On the back of a 1.4 kg toy robot sits a pack that houses its cell, charging socket and main switch, and by which a child may lift it with the fingers. From the middle of the flat face where it meets the chest, with z = 0 at the switch and depth measured rearward, the chest's face is 69 mm wide at z = −39.5, 84 at 16 and 77 at 49, with screw holes at (±31, 40.5) and (±32, −23) that are reached only from inside the chest. A housing on that face stands 7.5 mm into the pack, from x = −25.4 to 24.5 and z = −38.2 to −16. A 44 × 30 mm circuit board, its rear face at depth 24.8, has holes at (−18, 5) and (18, −13); its 8 × 2.9 mm socket ends at depth 33.3 at (0, −10.6) beside a lamp at x = 10, a slider of 11.5 × 8 mm with a flange at depth 31.9 travels 2 mm across, the cell fills x = 27.7 to 33.7, z = −3.5 to 33.5 and depth 0.3 to 30.3, and 100,000 packs are needed a year.

A child must not open it, so nothing may be undone from outside. Four bosses face the chest and take 2.6 mm screws from within. ABS suits a visible shell that gets knocked. I mould it 2.4 mm thick, pulled straight off the chest.

The socket reaches only to depth 33.3, while the recess for the fingers wants a deeper pack. A sunken panel brings the outer face in to 34.4 there, so a plug seats fully and the slider stands out to be gripped. The openings leave 0.3 mm round the socket and room for the slider's travel.

For lifting, a recess in the upper back slopes inward as it rises and is about 7 mm deep under its top edge, where the fingers hook in. The whole weight is only 14 N.

Two ribs make a pocket beside and below the cell, and two bosses hold the board. The step round the sides runs level, which leaves no undercut for the mould.

The rim has to land on the chest's face, which runs only from z = −39.5 to 49.2. A pack from −43 to 52.4 would miss it at both ends, and slits of 1.1 mm below and 0.8 mm above, nearly 2 at the upper corners, would open toward the cell and the board. So mine runs from −41.3 to 49.4, or from −38.9 to 47 inside its walls, and its rim laps the face by 0.6 mm below, 2.2 above and about 1 at the upper corners. The lower end goes no higher, as it must also clear the chest's housing, by 0.6 mm. The upper end's rounding is short and starts above the cell: the cell's rear outer corner, which reaches up to z = 33.5, lies close to the wall and must not be pressed.

The part in CadQuery (millimetres):

```python
"""Backpack, drawn where it sits on the robot: y points forward and z up.

The brief's datum lies at x = 0, y = -32, z = 272, and its depth runs toward -y.
"""

import math
import cadquery as cq
from cadquery import Vector

X, Z = Vector(1, 0, 0), Vector(0, 0, 1)
RIB = 1.1  # at its top
DRAFT, CORE_DRAFT = 1.5, 0.55  # degrees, on the skin and in cored holes
FAR = 130  # longer than any piece is deep
PACK_Y = 32  # how far the face that meets the chest lies behind y = 0


def tan(degrees):
    return math.tan(math.radians(degrees))


def point(u, v, h, slope=0.0):
    """The point at x = u and z = v, h behind the chest's face. A slope tilts the plane about z = 313."""
    return Vector(u, slope * (v - 313) - PACK_Y - h, v)


def plane_at(h):
    """A workplane h behind the chest's face: outlines are (x, z) and extrusions run toward -y."""
    return cq.Workplane("XZ", origin=(0, -PACK_Y - h, 0))


def mirrored(half):
    """An outline from its right half."""
    return half + [(-u, v, r) for u, v, r in half[::-1] if u]


def outline(corners, h, inset=0.0, slope=0.0):
    """A closed outline at height h through corners (u, v, radius), moved inward by inset."""
    flat = [Vector(u, v) for u, v, _ in corners]
    hand = math.copysign(1, sum(a.cross(b).z for a, b in zip(flat, flat[1:] + flat[:1])))
    arcs = []
    for k, (corner, (_, _, r)) in enumerate(zip(flat, corners)):
        before = (corner - flat[k - 1]).normalized()
        after = (flat[(k + 1) % len(flat)] - corner).normalized()
        turn = hand * math.atan2(before.cross(after).z, before.dot(after))
        inward = Z.cross(before + after).normalized() * hand
        corner = corner + inward * (inset / math.cos(turn / 2))
        r = max(r - math.copysign(1, turn) * inset, 0.25)
        leg = r * abs(math.tan(turn / 2))
        bulge = inward * math.copysign(r / math.cos(turn / 2) - r, turn)
        arcs.append([point(p.x, p.y, h, slope) for p in (corner - before * leg, corner + bulge, corner + after * leg)])
    edges = []
    for arc, following in zip(arcs, arcs[1:] + arcs[:1]):
        edges.append(cq.Edge.makeThreePointArc(*arc))
        edges.append(cq.Edge.makeLine(arc[2], following[0]))
    return cq.Wire.assembleEdges(edges)


def pad(corners, h0, h1, draft, inset=0.0, slope=0.0):
    """The outline drawn from h0 to h1. It narrows on the way by draft; a negative draft widens it."""
    end_inset = inset + abs(h1 - h0) * tan(draft)
    return cq.Solid.makeLoft([outline(corners, h0, inset, slope), outline(corners, h1, end_inset, slope)], True)


def post(at, d, h0, h1, draft):
    """A round post or hole, d across at h0. It narrows toward h1 by draft; a negative draft widens it."""
    length = h1 - h0
    return cq.Solid.makeCone(d / 2, d / 2 - length * tan(draft), length, point(*at, h0), Vector(0, -1, 0))


def even(rows, pitch):
    """Rows at even steps, on curves that pass through the given ones and never overshoot them."""
    steps = [math.hypot(b[0] - a[0], max(abs(v - u) for u, v in zip(a[1:], b[1:]))) for a, b in zip(rows, rows[1:])]
    rates = [[(v - u) / h for u, v in zip(a, b)] for a, b, h in zip(rows, rows[1:], steps)]
    slopes = [rates[0], *([2 * p * q / (p + q) if p * q > 0 else 0 for p, q in zip(a, b)] for a, b in zip(rates, rates[1:])), rates[-1]]
    out, count = [], max(round(sum(steps) / pitch), 5)
    for i in range(count + 1):
        s, k = i * sum(steps) / count, 0
        while k < len(steps) - 1 and s > steps[k]:
            s, k = s - steps[k], k + 1
        t, h = s / steps[k], steps[k]
        out.append([(1 + 2 * t) * (1 - t) ** 2 * a + t * (1 - t) ** 2 * h * p + t * t * (3 - 2 * t) * b + t * t * (t - 1) * h * q
                    for a, b, p, q in zip(rows[k], rows[k + 1], slopes[k], slopes[k + 1])])
    return out


def flank(rows, inset, start, end, crown=0.0, crease=3.0, belly=0.5, pitch=7, blunt=15):
    """One side of a sculpted link, lofted through rows (v, u0, u1, h0, h1, c0, c1) and moved inward by inset.

    At v the seam runs from u0 to u1; the side rises to h0 and h1 at two creases, which lie c0 and c1 in from the seam's ends.
    crown bulges the face between the creases, crease is their breadth and belly the share of the height at which the rims bend over.
    start and end (along, across, high) round the two ends off, up to an edge of blunt degrees.
    The body reaches a little below its seam, where the piece is cut off.
    """
    below = -2 - 0.2 * inset
    cages = [[Vector(u0, below), Vector(u0 + belly * h0 * tan(2 * DRAFT), belly * h0), Vector(u0 + c0, h0),
              Vector((u0 + c0 + u1 - c1) / 2, (h0 + h1) / 2 + 2 * crown),
              Vector(u1 - c1, h1), Vector(u1 - belly * h1 * tan(2 * DRAFT), belly * h1), Vector(u1, below)]
             for _, u0, u1, h0, h1, c0, c1 in rows]
    levels = []
    for k, cage in enumerate(cages):
        a, b = max(k - 1, 0), min(k + 1, len(rows) - 1)
        normals = [X, *((q - p).normalized().cross(Z) for p, q in zip(cage, cage[1:])), X * -1]
        moved = []
        for i, p in enumerate(cage):
            inward = (normals[i] + normals[i + 1]).normalized() if 0 < i < 6 else normals[i + i // 6]
            slope = (cages[b][i] - cages[a][i]).dot(inward) / (rows[b][0] - rows[a][0])
            moved.append(p + inward * (inset * math.hypot(1, slope) / inward.dot(normals[i])))
        levels.append((rows[k][0], moved))
    for way, radii in ((1, start), (-1, end)):
        (v, cage), *rest = levels[::way]
        along, across, high = (max(r - inset, 0.6) for r in radii)
        middle, half, top = (cage[0].x + cage[6].x) / 2, (cage[6].x - cage[0].x) / 2, cage[3].y
        cap = [(v + way * (inset + along * (math.cos(math.radians(blunt)) - math.cos(a))),
                [Vector(middle + (p.x - middle) * (1 - across * (1 - math.sin(a)) / half),
                        min(p.y, p.y * (1 - high * (1 - math.sin(a)) / top))) for p in cage])
               for a in (math.radians(blunt + (90 - blunt) * k / 5) for k in range(6))]
        levels = (cap + rest)[::way]
    stations = even([[v, *(n for p in cage for n in (p.x, p.y))] for v, cage in levels], pitch)
    sections = []
    for v, *numbers in stations:
        share = (v - rows[0][0]) / (rows[-1][0] - rows[0][0])
        lean = tan(1) * (1 - 2 * share)  # the draft of both ends
        a, b, c, d, e, f, g = (point(u, v + lean * h, h) for u, h in zip(numbers[::2], numbers[1::2]))
        reach = max(crease - 0.5 * inset, 0.6)
        c0, c1, e0, e1 = (p + (q - p).normalized() * min(reach, 0.6 * (q - p).Length) for p, q in ((c, b), (c, d), (e, d), (e, f)))
        curves = [[a, b, c0], [c0, c, c1], [c1, d, e0], [e0, e, e1], [e1, f, g]]
        sections.append(cq.Wire.assembleEdges([*(cq.Edge.makeBezier(curve) for curve in curves), cq.Edge.makeLine(g, a)]))
    return cq.Solid.makeLoft(sections)


def rib(u0, u1, v0, v1, top):
    """A rib with the given outline at height top, that runs on into the shell."""
    wide, high, growth = u1 - u0, v1 - v0, 2 * 55 * tan(0.6)
    return (
        plane_at(top)
        .center((u0 + u1) / 2, (v0 + v1) / 2)
        .rect(wide, high)
        .workplane(offset=55)
        .rect(wide + growth, high + growth)
        .loft(ruled=True)
        .val()
    )


BIG = (2.6, 2.05)  # thread-forming pan heads: diameter, pilot hole
SMALL = (2.0, 1.58)


def thread_boss(at, screw, top):
    """A boss from height top into the shell, with its pilot hole."""
    d, pilot = screw
    return post(at, 2 * d, top, top + 55, -0.6).cut(post(at, pilot, top - 0.1, top + 10.5 * pilot, CORE_DRAFT))


PACK_SCREWS = [(hand * x, z) for x, z in ((31, 312.5), (32, 249)) for hand in (1, -1)]
CELL, CELL_AT = (6, 30, 37), (30.7, -PACK_Y - 15.3, 287)
BOARD_THICK = 1.6
# Both ends lie so that the rim lands on the chest's face, and the lower one clears the housing there
PACK_LOW = [(230.7, -36, 36, 31, 31, 8, 8), (243, -37.5, 37.5, 34, 34, 9, 9), (268, -41, 41, 40, 40, 11, 11),
            (290.5, -43.5, 43.5, 44.5, 44.5, 12, 12)]
PACK_HIGH = [(280, -42, 42, 41, 41, 12, 12), (296, -42.2, 42.2, 42.5, 42.5, 13, 13), (306, -41.5, 41.5, 41, 41, 13, 13),
             (321.4, -40.5, 40.5, 38, 38, 13, 13)]
PACK_WALL = 2.4
PANEL, PANEL_FLOOR = mirrored([(22, 251.5, 2), (20.5, 279.5, 2)]), 34.4
SLIDER_Z, USB_Z, LAMP_X, SLIDER_TRAVEL = 272, 261.4, 10, 2
SLIDER, USB_SHELL = (11.5, 8), (8, 2.9)
POWER_BOARD_AT = (-55.2, 268)
POWER_BOARD_HOLES = [(-18, 9), (18, -9)]


def pack_skin(t):
    low = flank(PACK_LOW, t, (7, 7, 8), (2.5, 1.5, 1.5), crown=0.6, crease=3.5, belly=0.68, pitch=4.5)
    # The upper end's rounding starts above the cell, whose corner lies close to the wall
    high = flank(PACK_HIGH, t, (3, 3, 3), (13, 15, 15), crown=0.6, crease=5, belly=0.66, pitch=4, blunt=28)
    # the floor of the finger recess slopes
    grip = pad(mirrored([(30, 287, 2), (23, 313, 3)]), 31.1 - 1.15 * t, 60, -4, -t, slope=0.55)
    panel = pad(PANEL, PANEL_FLOOR - t, 55, -8, -t)
    return cq.Workplane(obj=low).union(cq.Workplane(obj=high)).cut(grip).cut(panel)


def power_board_places():
    return [(x, POWER_BOARD_AT[1] + z) for x, z in POWER_BOARD_HOLES]


kept = [thread_boss(at, BIG, 0) for at in PACK_SCREWS]
kept += [thread_boss(at, SMALL, -POWER_BOARD_AT[0] - PACK_Y + BOARD_THICK) for at in power_board_places()]
wall, floor = CELL_AT[0] - CELL[0] / 2 - 0.3 - RIB / 2, CELL_AT[2] - CELL[2] / 2 - 0.4 - RIB / 2
kept += [rib(wall - RIB / 2, wall + RIB / 2, floor, CELL_AT[2] + 12, 2),
         rib(wall - RIB / 2, 45, floor - RIB / 2, floor + RIB / 2, 2)]  # the cell's pocket

# The half shell: the skin less its room, with the ribs and bosses that are kept
beyond = plane_at(0).rect(1000, 1000).extrude(-FAR)
room = pack_skin(PACK_WALL).val().cut(*kept)
pack = pack_skin(0).cut(beyond).cut(cq.Workplane(obj=room))

wide, high = (SLIDER[0] + SLIDER_TRAVEL) / 2 + 0.5, SLIDER[1] / 2 + 0.3
pack = pack.cut(plane_at(30).center(0, SLIDER_Z).rect(2 * wide, 2 * high).extrude(10).edges("|Y").fillet(1))
wide, high = (size / 2 + 0.3 for size in USB_SHELL)
pack = pack.cut(plane_at(30).center(0, USB_Z).rect(2 * wide, 2 * high).extrude(10).edges("|Y").fillet(0.5))  # for a micro-USB B socket
pack = pack.cut(plane_at(30).center(LAMP_X, USB_Z).circle(2.4 / 2).extrude(10))

result = pack
```
